This piece closes the gear end of a conveyor drum motor and drives its shell. Depths count inward from its outer face.

- Steel shell: starts at 11 mm, 112.3 mm across; bored 108 mm for 18 mm, then 107.6 mm.
- Standing 17 mm shaft: two 6003 bearings (35 x 10), at 12 to 22 and 62 to 72 mm. They press with 1,600 N and, opposed, 600 N.
- Oil seal 17 x 35 x 7 further out; a standing 45 mm cap flange reaches 1.5 mm in.
- Ring gear, 101 mm across: twelve tapered keys reach 107 mm and are 4 mm wide at their ends, 80.7 mm in. A jam brings 50 Nm.
- Standing carrier: between radii 27 and 44 mm from 68 mm in, and nearer the axis from 75 mm.
- Oil filling: M10 x 1 taper plug, from outside.

It warms by 60 K. Volume: 20,000 yearly.

Bearing forces, gear torque and shell all meet here, so hub, end wall and skirt are one aluminium die casting. The seats are turned, and the oil port is drilled and tapped.

The spigot is 108.08 mm, 0.08 mm tight in the shell, with retaining adhesive. Warmth tightens it, because aluminium grows more than steel. At the bearings the same effect loosens the fit by 35 x 60 x 0.000011 = 0.023 mm, so the seats are 0.03 mm tight. That isn't enough for every bearing: a 6003 may be 0.011 mm under 35 mm, which leaves 0.03 - 0.011 - 0.023 = -0.004 mm, so with the press alone its outer ring could creep in the warm hub and wear the seat. Both outer rings therefore go in with retaining adhesive too, on degreased seats and kept clear of the balls. It cures before the oil goes in.

The hub's bore narrows between the bearings and gives each a shoulder; a groove takes the circlip that keeps the outer one in. The hub stands 68.5 mm beyond the end wall with opposed forces on it, so six ribs brace it to the rim.

Twelve notches, 8 mm deep and 4.3 mm wide at the floor, take the keys with 0.3 mm of play. In a jam each carries 50 / (12 x 0.052) = 80 N. The skirt tapers from 107.2 mm, clear of the shell's bore.

CAD program (build123d, mm):

```python
"""Gear end housing."""

from math import radians, tan
from build123d import *

END_D = 112.3
SEAT_D = 108
SEAT_L = 16
SEAT_PRESS = 0.08
COLLAR, EDGE_R, LINE_AT, LINE_DEEP = 11, 4, 7.5, 0.3
RECESS_D = 47
RECESS = 2.5
END_WALL = 4.5
RIM_BORE = 99
HUB_D = 42.5
HUB_BORE = 30.5
RIB_T = 3
RIBS = 6
BEARING_D = 35
BEARING_W = 10
BEARING_AT = 12
BEARING_SPAN = 50
BEARING_PRESS = 0.03  # both outer rings also take retaining adhesive
SEAL_D = 35
BORE_CLIP_GROOVE = 37
BORE_CLIP_T = 1.5
CLIP_PLAY = 0.1
PLUG_D, PLUG_L, PLUG_AT = 10, 8, 38  # DIN 906 M10 x 1 oil plug
RUN = 0.2
GAP = 1.5
FIXED_T = 4
RING_D, KEY_D, KEYS, KEY_L, KEY_PLAY, DRIVE_KEY = 100.5, 107.2, 12, 8, 0.3, 4
SHOULDER_AT, BEARING_2_AT = BEARING_AT + BEARING_W, BEARING_AT + BEARING_SPAN
GEAR_HUB = BEARING_2_AT + BEARING_W + 1
FIXED_AT = GEAR_HUB + 2 + FIXED_T + GAP
RING_AT = FIXED_AT + RUN
UP = (Align.CENTER, Align.CENTER, Align.MIN)


def revolved(*corners):
    """A solid about z, from its section's corners: (r, z), or (r, z, fillet radius)."""
    with BuildPart() as solid:
        with BuildSketch(Plane.XZ) as section:
            Polygon(*[c[:2] for c in corners], align=None)
            for r, z, size in [c for c in corners if len(c) == 3]:
                fillet(section.vertices().sort_by_distance((r, z, 0))[0], size)
        revolve(axis=Axis.Z)
    return solid.part


def lean(depth):
    """How far a die casting's inside wall leans over its depth; an outside wall takes half."""
    return abs(depth) ** 0.5 / 6


def ribs(count, inner, outer, foot, top, width=RIB_T, start=0, draft=1):
    """Radial bars with draft, which narrow from their foot to that width at the top."""
    with BuildPart() as bars:
        with BuildSketch(Plane.XY.offset(foot)):
            with PolarLocations((inner + outer) / 2, count, start):
                Rectangle(outer - inner, width + 2 * abs(top - foot) * tan(radians(draft)))
        extrude(amount=top - foot, taper=draft)
    return bars.part


def inner_seat(seat, floor, mouth):
    """Corners of a bearing seat that opens toward +z, from its mouth to its floor."""
    return [(seat + 0.5, mouth), (seat, mouth - 1), (seat, floor)]


def end_housing(rim_end, hub_end, rib_top, waist_end):
    """The housing with its turned outer seats, before the inner bearing's seat, the notches and the oil port. Outer bearing, circlip and seal go in from outside; the hub's waist is that bearing's shoulder."""
    r, spigot, seat_end = END_D / 2, (SEAT_D + SEAT_PRESS) / 2, COLLAR + SEAT_L
    seat, groove = (BEARING_D - BEARING_PRESS) / 2, BORE_CLIP_T + CLIP_PLAY
    skirt = [(KEY_D / 2, seat_end), (KEY_D / 2 - lean(rim_end - seat_end) / 2, rim_end)][:1 + (rim_end > seat_end)]
    with BuildPart() as housing:
        add(revolved((0, RECESS), (RECESS_D / 2 - 0.2, RECESS), (RECESS_D / 2, 0), (r, 0, EDGE_R),
                     (r, LINE_AT - LINE_DEEP * 0.6), (r - LINE_DEEP, LINE_AT), (r, LINE_AT + LINE_DEEP * 0.6),  # witness line on the collar
                     (r, COLLAR), (spigot, COLLAR), (spigot, seat_end - 2), *skirt, (RIM_BORE / 2 + lean(rim_end - END_WALL), rim_end),
                     (RIM_BORE / 2, END_WALL, 1), (HUB_D / 2 + 7, END_WALL), (HUB_D / 2 + lean(hub_end - 7.5), 7.5, 2), (HUB_D / 2, hub_end), (0, hub_end)))
        add(ribs(RIBS, HUB_D / 2 - 1, RIM_BORE / 2 + 2, END_WALL - 1, rib_top, RIB_T - 1, draft=2.3))
        add(revolved((0, RECESS), (SEAL_D / 2 + 0.4, RECESS), (SEAL_D / 2, RECESS + 1), (SEAL_D / 2, BEARING_AT), (seat, BEARING_AT), (seat, SHOULDER_AT),
                     (HUB_BORE / 2, SHOULDER_AT), (HUB_BORE / 2 + lean(waist_end - SHOULDER_AT), waist_end), (0, waist_end)), mode=Mode.SUBTRACT)
        with Locations((0, 0, BEARING_AT - groove)):
            Cylinder(BORE_CLIP_GROOVE / 2, groove, align=UP, mode=Mode.SUBTRACT)
    return housing.part


mouth = RING_AT + KEY_L
with BuildPart() as housing:
    add(end_housing(mouth, GEAR_HUB, GEAR_HUB / 2, BEARING_2_AT))
    add(revolved((0, GEAR_HUB), *inner_seat((BEARING_D - BEARING_PRESS) / 2, BEARING_2_AT, GEAR_HUB), (0, BEARING_2_AT)), mode=Mode.SUBTRACT)
    add(ribs(KEYS, RING_D / 2 - 1, KEY_D / 2 + 1, mouth, RING_AT, DRIVE_KEY + KEY_PLAY), mode=Mode.SUBTRACT)  # notches for the ring gear
    with Locations((0, PLUG_AT, END_WALL - 1)):
        Cone(PLUG_D - 1.3, PLUG_D - 1.8, PLUG_L - END_WALL + 2, align=UP)
    with Locations((0, PLUG_AT, 0)):
        Cylinder(PLUG_D / 2, PLUG_L + 1, align=UP, mode=Mode.SUBTRACT)

result = housing.part
```
